- Joins a control rod to the horn of a model aeroplane's control surface. It must come off by hand and allow neutral to be set by 2 mm either way.
- Datum: the middle of the horn's hole.
- Horn: 1.0 mm thick, with a 1.45 mm hole that widens toward both faces; it reaches 2 mm past the hole's middle.
- Rod: 1.0 mm steel wire, threaded M1 × 0.25, coming straight at the hole and ending 11 mm from it.
- A silicone ring of 4.0 mm bore slides over the part to guard it against opening.
- Push and pull of up to 8.6 N, when the servo stalls; the horn swings up to 25° each way.
- Outdoors, with vibration.
- 80,000 a year.

At 80,000 a year one moulded nylon piece is the cheapest answer, and nylon is tough enough to flex open and shut. It is a fork, 4.4 mm across, so that the 4.0 mm ring grips it.

A 1.4 mm pin stands on one tine, passes through the horn and enters the other. Held at both ends it bends little: 8.6 N at the middle of a 1.8 mm gap gives about 14 MPa. A 1.6 mm bead at its end snaps through a 1.45 mm hole and sits behind a land 0.6 mm thick.

The pin reaches 3.1 mm from its tine, more than the gap. So the fork is moulded with each tine 0.8 mm open, which keeps the pin's end clear of the far tine in the mould, and is then set closed. To fit the horn, it is sprung apart by hand.

The shank has a 0.8 mm bore, in which the rod forms its own tight thread over 7 mm. One turn moves it 0.25 mm, fine enough for trimming.

CAD program (CadQuery, mm):

```python
"""Clevis."""

import math
import cadquery as cq

GLUE = 0.05
HORN_HOLE_D = 1.45
WIRE_D = 1
CLEVIS_D = 4.4
CLEVIS_L = 18
CLEVIS_GAP = 1.8
CLEVIS_FORK = 10
CLEVIS_PIN = 1.4
CLEVIS_BORE = 0.8 * WIRE_D  # the rod forms its own thread in it, to three quarters of the full depth
CLEVIS_BEAD = 1.6
CLEVIS_LAND = 0.6


def clevis_eye():
    """The stepped hole in the far tine."""
    face = CLEVIS_GAP / 2
    hole = cq.Workplane("XZ", origin=(0, face, 0)).circle(HORN_HOLE_D / 2).extrude(-CLEVIS_D)
    recess = (
        cq.Workplane("XZ", origin=(0, face + CLEVIS_LAND, 0))
        .circle((CLEVIS_BEAD + 0.3) / 2)
        .extrude(-(CLEVIS_D - CLEVIS_LAND))
    )
    return hole.union(recess)


r, face = CLEVIS_D / 2, CLEVIS_GAP / 2
neck, half = face + CLEVIS_LAND + GLUE, math.sqrt(r * r - face * face)

tine = (
    cq.Workplane("YZ", origin=(-r, 0, 0))
    .moveTo(face, -half)
    .threePointArc((r, 0), (face, half))
    .close()
    .extrude(r + CLEVIS_FORK)
)

body = (
    cq.Workplane("XY")
    .polyline([
        (CLEVIS_FORK, CLEVIS_BORE / 2),
        (CLEVIS_L, CLEVIS_BORE / 2),
        (CLEVIS_L, r - 0.5),
        (CLEVIS_FORK, r),
    ])
    .close()
    .revolve(360, (0, 0, 0), (1, 0, 0))
)

pin = (
    cq.Workplane("XY")
    .polyline([
        (0, -face - 0.2),
        (CLEVIS_PIN / 2, -face - 0.2),
        (CLEVIS_PIN / 2, neck),
        (CLEVIS_BEAD / 2, neck),
        (CLEVIS_BEAD / 2, neck + 0.15),
        (CLEVIS_PIN / 2 - 0.15, r),
        (0, r),
    ])
    .close()
    .revolve(360, (0, 0, 0), (0, 1, 0))
)

result = body.union(tine).union(tine.mirror("XZ")).cut(clevis_eye()).union(pin)
```
